Two 40 mm square slotted rails lie one directly under the other, with their front faces flush. The lower one is only 119 mm long. It sits between two prongs of a frame and so keeps the long upper rail from sliding sideways. Please design the link between them; two are used side by side, centred 35 mm left and right of the short rail's middle.

Each rail has an 8 mm slot along the centre of its front face, so the slots are 40 mm apart. Our M6 slot nuts are 22 mm long, with the thread 8 mm from one end. All nuts must lie inside the short rail. The sideways load is 200 N on the pair. The links are in plain view in a treatment room. Ten a year.

Each link has to carry 100 N sideways across a 40 mm step without turning, so it needs two screws in each rail. A flat plate of 5 mm 6061-T6 does this. It is cut with its holes in one operation, then tumbled and anodised for appearance.

The nuts set the hole spacing. Turned with their short ends together they need at least 16 mm between threads; 20 mm leaves 4 mm between them. Each pair then reaches 24 mm from the plate's centre, or 59 mm from the rail's middle, just inside its half length of 59.5 mm.

Across the rails the holes are 40 mm apart, slot to slot. They are 6.6 mm, for M6 with play to square up the rails. The outline, 40 × 80 mm, covers both rail faces, and its corners are rounded to 2 mm.

The part in build123d (millimetres):

```python
"""Joining plate."""

from build123d import *

CLEARANCE = {2: 2.4, 2.5: 2.9, 3: 3.4, 4: 4.5, 5: 5.5, 6: 6.6, 8: 9}
RAIL = 40
PLATE_T = 5
PLATE_PITCH = 20


def grid(dx, dy, x=0, y=0):
    return [(x + i * dx / 2, y + j * dy / 2) for j in (-1, 1) for i in (-1, 1)]


JOINING_HOLES = grid(PLATE_PITCH, RAIL)


def joining_outline():
    with BuildSketch() as outline:
        RectangleRounded(2 * PLATE_PITCH, 2 * RAIL, 2)
        with Locations(*JOINING_HOLES):
            Circle(CLEARANCE[6] / 2, mode=Mode.SUBTRACT)
    return outline.sketch


with BuildPart() as plate:
    extrude(joining_outline(), PLATE_T)

result = plate.part
```
